- Carries four units under the nose of a quadcopter that tows a search ring, 400 across, 0.6 m below.
- Datum: frame centre on the frame's underside, y forward, z up, mm.
- Fixing: two M3 bolts at (±12.5, 70); 3.4 holes at (±15, 62) for 3 mm dowels.
- Camera: 19 wide, M2 threads in its sides, looks 45 degrees down; its lead runs back to the transmitter.
- Height sensor: 15 x 21 x 8, taped on, 2 degree beam; it must miss the ring by 150.
- Video transmitter: 14 x 16 x 5, 6.35 threaded neck with a 9 x 30 aerial; reckon with 60 °C at its seat.
- Ring socket: 12 mm thread with nut, faces forward.
- Room: a tray ends at y 54. In a nose-down landing the ground runs from (y 54, z -39) to (y 178, z 4); lens, aerial and height sensor stay above it.
- Make 10 a year.

At 60 °C PLA softens, so this piece is ASA. It is printed with its 4 mm top plate on the bed, and everything else rises from that.

A 4 mm front wall carries the two threaded units, 23.5 mm to each side and 15 mm down, in holes with 0.3 mm play a side. At that height a 30 mm stub aerial with a rounded tip still clears the ground line, by about 1 mm. Between them, two 3 mm cheeks hold the camera on its side screws, with its axis at y 90, 5 mm down. The cheeks are 16 mm deep at the root.

The height sensor sits on a seat that slopes 30 degrees. At 0.6 m down its beam is 0.6 x tan 30 = 346 mm ahead of the sensor, about 200 mm clear of the ring. A passage through seat and wall takes the camera's lead.

The dowels are bonded into 3.1 mm seats, 3 mm deep, and square the bracket while it is bolted.

CAD program (FreeCAD, mm):

```python
"""Sensor bracket. Carries camera, height sensor, video transmitter and coil socket; its top is z = 0"""

import math
import FreeCAD as App
import Part
from FreeCAD import Vector

SIDES = (1, -1)
TRAY_H = 39
Z_LOWER = TRAY_H
M3_CLEAR = 3.4
FIT = 0.3
NOSE_BOLT = (12.5, 70)
DOWEL_L = 6
DOWEL_SEAT = 3.1
BRACKET_DOWELS = ((15, 62), (-15, 62))
BRACKET_T, BRACKET_W, BRACKET_REAR, MASK_Y, MASK_T, MASK_TOP_W = 4, 38, 58, 74, 4, 46
PORT_X, PORT_Z, PORT_R = 23.5, Z_LOWER - 15, 10  # nose down, the arms meet the ground before aerial, lens or height sensor
CAMERA_W = 19
CAMERA_Y = 90
CAMERA_Z = Z_LOWER - 5
CHEEK_T, CHEEK_R, CHEEK_ROOT_H, CAMERA_LEAD_D, CAMERA_LEAD_Z = 3, 5, 16, 6, Z_LOWER - 8
RANGER_Y = 70
RANGER_Z = Z_LOWER - 19
RANGER_TILT = 30
RANGER_SEAT_W = 16
SMA_D = 6.35
GX_THREAD = 12
MAST_BOLTS = [(s * NOSE_BOLT[0], NOSE_BOLT[1]) for s in SIDES]

port, pivot, spread, way = PORT_Z - Z_LOWER, CAMERA_Z - Z_LOWER, PORT_X + PORT_R, CAMERA_LEAD_Z - Z_LOWER
front = MASK_Y + MASK_T
seat = [(y, RANGER_Z - Z_LOWER + (y - RANGER_Y) * math.tan(math.radians(RANGER_TILT))) for y in (BRACKET_REAR + 3, front)]

knee = MASK_TOP_W / 2 - spread
outline = [(MASK_TOP_W / 2, 0), (-MASK_TOP_W / 2, 0), (-spread, knee), (-spread, port - PORT_R), (spread, port - PORT_R), (spread, knee)]
points = [Vector(x, MASK_Y, z) for x, z in outline]
mask = Part.Face(Part.makePolygon(points + points[:1])).extrude(Vector(0, MASK_T, 0))
corners = [e for e in mask.Edges if e.BoundBox.YLength > MASK_T / 2 and e.CenterOfMass.z < -1]
mask = mask.makeFillet(PORT_R, corners)
mask = mask.cut([
    Part.makeCylinder(GX_THREAD / 2 + FIT, MASK_T + 2, Vector(PORT_X, MASK_Y - 1, port), Vector(0, 1, 0)),
    Part.makeCylinder(SMA_D / 2 + FIT, MASK_T + 2, Vector(-PORT_X, MASK_Y - 1, port), Vector(0, 1, 0)),
    Part.makeBox(RANGER_SEAT_W, MASK_T + 2, PORT_R - port + 2, Vector(-RANGER_SEAT_W / 2, MASK_Y - 1, port - PORT_R - 1)),
])

plate = Part.makeBox(BRACKET_W, MASK_Y - BRACKET_REAR, BRACKET_T, Vector(-BRACKET_W / 2, BRACKET_REAR, -BRACKET_T))

# the height sensor's sloping seat, with a way across it for the camera's lead
points = [Vector(-RANGER_SEAT_W / 2, y, z) for y, z in [(front, 0), (seat[0][0], 0)] + seat]
ranger_seat = Part.Face(Part.makePolygon(points + points[:1])).extrude(Vector(RANGER_SEAT_W, 0, 0))
way_w, way_h = 1.5 * CAMERA_LEAD_D, CAMERA_LEAD_D + 1
ranger_seat = ranger_seat.cut(
    Part.makeBox(RANGER_SEAT_W + 2, way_w, way_h, Vector(-RANGER_SEAT_W / 2 - 1, MASK_Y - way_w, -BRACKET_T - way_h))
)

cheeks = []
for s in SIDES:
    x = s * CAMERA_W / 2
    sides = Part.makePolygon([
        Vector(x, CAMERA_Y, pivot + CHEEK_R),
        Vector(x, front, 0),
        Vector(x, front, -CHEEK_ROOT_H),
        Vector(x, CAMERA_Y, pivot - CHEEK_R),
    ])
    nose = Part.Arc(
        Vector(x, CAMERA_Y, pivot - CHEEK_R),
        Vector(x, CAMERA_Y + CHEEK_R, pivot),
        Vector(x, CAMERA_Y, pivot + CHEEK_R),
    ).toShape()
    cheek = Part.Face(Part.Wire(sides.Edges + [nose])).extrude(Vector(s * CHEEK_T, 0, 0))
    cheeks.append(cheek.cut(Part.makeCylinder(1.2, CHEEK_T + 2, Vector(x - s, CAMERA_Y, pivot), Vector(s, 0, 0))))

bracket = plate.multiFuse([mask, ranger_seat] + cheeks)

holes = [Part.makeCylinder(M3_CLEAR / 2, BRACKET_T + 2, Vector(x, y, -BRACKET_T - 1)) for x, y in MAST_BOLTS]
holes += [Part.makeCylinder(DOWEL_SEAT / 2, DOWEL_L / 2 + 1, Vector(x, y, -DOWEL_L / 2)) for x, y in BRACKET_DOWELS]
holes.append(Part.makeCylinder(CAMERA_LEAD_D / 2, MASK_T + 2, Vector(0, MASK_Y - 1, way), Vector(0, 1, 0)))

result = bracket.cut(holes).removeSplitter()
Part.show(result)
```
